To couple a stepper to a gearhead, a slit sleeve has to be squeezed onto the 8 mm motor shaft. Design what squeezes it. Measure from the sleeve's open end, in mm.
- Sleeve Ø10.99, four fingers, slits 11.5 long. A Ø17 shoulder stands at 12, and a circlip fills 1 to 2.
- The slit on -X is 2.7 wide up to 6.35, for keeping the angle.
- Grip at least 2.2 N m at up to 3,500 rpm.
- One 3 mm hex key reaches in from the +Y side, along Y, at x 8.7, height 7, through an 8 mm hole.
- The chamber round it is Ø36 at first, and Ø35 from 12.
- When slack it must not turn on the sleeve, and it must fit one way up only.
- 1,500 a year; fitters retighten it in the field.

One M4x12 screw suits the 3 mm key. It must be class 12.9, as this pull would bring an 8.8 screw to its yield point. At 4.5 N m it pulls 5.6 kN, and the grip is about 2 × 0.15 × 5,600 × 0.004 = 6.7 N m, less the force that springs the parts. Repeated tightening asks for strong threads, so the collar is 42CrMo4, turned, drilled, tapped and slit 1 mm.

It is Ø28 and 10 long, which fills the space between circlip and shoulder. The bore is Ø11, but the last 3.5 mm opens to Ø11.4. The collar therefore presses only on the fingers and leaves them 3 mm of free length to bend.

A 2.5 mm pin, pressed in from a flat on the far side, enters the wide slit. It sits 2.5 from the foot. Turned over, it would sit 7.5 up and meet the slit's end, so the collar goes on one way only.

The part in OpenSCAD (millimetres):

```openscad
// Clamp collar. Draws the slit sleeve shut on the motor shaft; slack, it stays on by its pin and circlip. Origin: its middle.

$fn = 96;
eps = 0.01;

EDGE = 0.3;
PIN_GRIP = 0.01;  // m6 dowels are pressed into holes reamed this much under size
SINK = 0.5;  // a hole's mouth is countersunk this much wider
CLEARANCE = 4.5;
COUNTERBORE = 7.5;
SLEEVE_D = 11;
SLIT = 1;
COLLAR_D = 28;
COLLAR_H = 10;
COLLAR_FLAT = 12.5;
COLLAR_RELIEF_D = 11.4;  // the collar bears on the fingers alone, and leaves them 3 of free length
COLLAR_RELIEF_H = 3.5;
CLAMP_SCREW = 4;
CLAMP_OFFSET = 8.7;
CLAMP_SEAT = 4;
KEY_D = 2.5;
KEY_AT = 2.5;

half = COLLAR_H / 2;
land = COLLAR_H / 2 - COLLAR_RELIEF_H;
step = (COLLAR_RELIEF_D - SLEEVE_D) / 2;

// The sketch that the collar is revolved from.
module half_section() {
    polygon([
        [SLEEVE_D / 2, -half + EDGE],
        [SLEEVE_D / 2 + EDGE, -half],
        [COLLAR_D / 2 - EDGE, -half],
        [COLLAR_D / 2, -half + EDGE],
        [COLLAR_D / 2, half - EDGE],
        [COLLAR_D / 2 - EDGE, half],
        [COLLAR_RELIEF_D / 2 + EDGE, half],
        [COLLAR_RELIEF_D / 2, half - EDGE],
        [COLLAR_RELIEF_D / 2, land + step],
        [SLEEVE_D / 2, land]
    ]);
}

module clamp_screw_hole() {
    translate([CLAMP_OFFSET, CLAMP_SEAT, 0])
        rotate([-90, 0, 0])
            cylinder(d = COUNTERBORE, h = COLLAR_D);
    translate([CLAMP_OFFSET, 0, 0]) {
        rotate([-90, 0, 0])
            cylinder(d = CLEARANCE, h = COLLAR_D);
        rotate([90, 0, 0])
            cylinder(d = CLAMP_SCREW, h = COLLAR_D);
    }
}

module pin_hole() {
    d = KEY_D - PIN_GRIP;
    translate([-COLLAR_FLAT, 0, KEY_AT - half])
        rotate([0, 90, 0]) {
            translate([0, 0, -eps])
                cylinder(d = d, h = COLLAR_FLAT + eps);
            translate([0, 0, -eps])
                cylinder(r1 = (d + SINK) / 2 + eps, r2 = d / 2, h = SINK / 2 + eps);
        }
}

difference() {
    rotate_extrude() half_section();
    clamp_screw_hole();
    translate([0, -SLIT / 2, -half - eps])
        cube([COLLAR_D, SLIT, COLLAR_H + 2 * eps]);
    // the pin is pressed flush with this flat
    translate([-COLLAR_FLAT - COLLAR_D, -COLLAR_D / 2, -half - eps])
        cube([COLLAR_D, COLLAR_D, COLLAR_H + 2 * eps]);
    pin_hole();
}
```
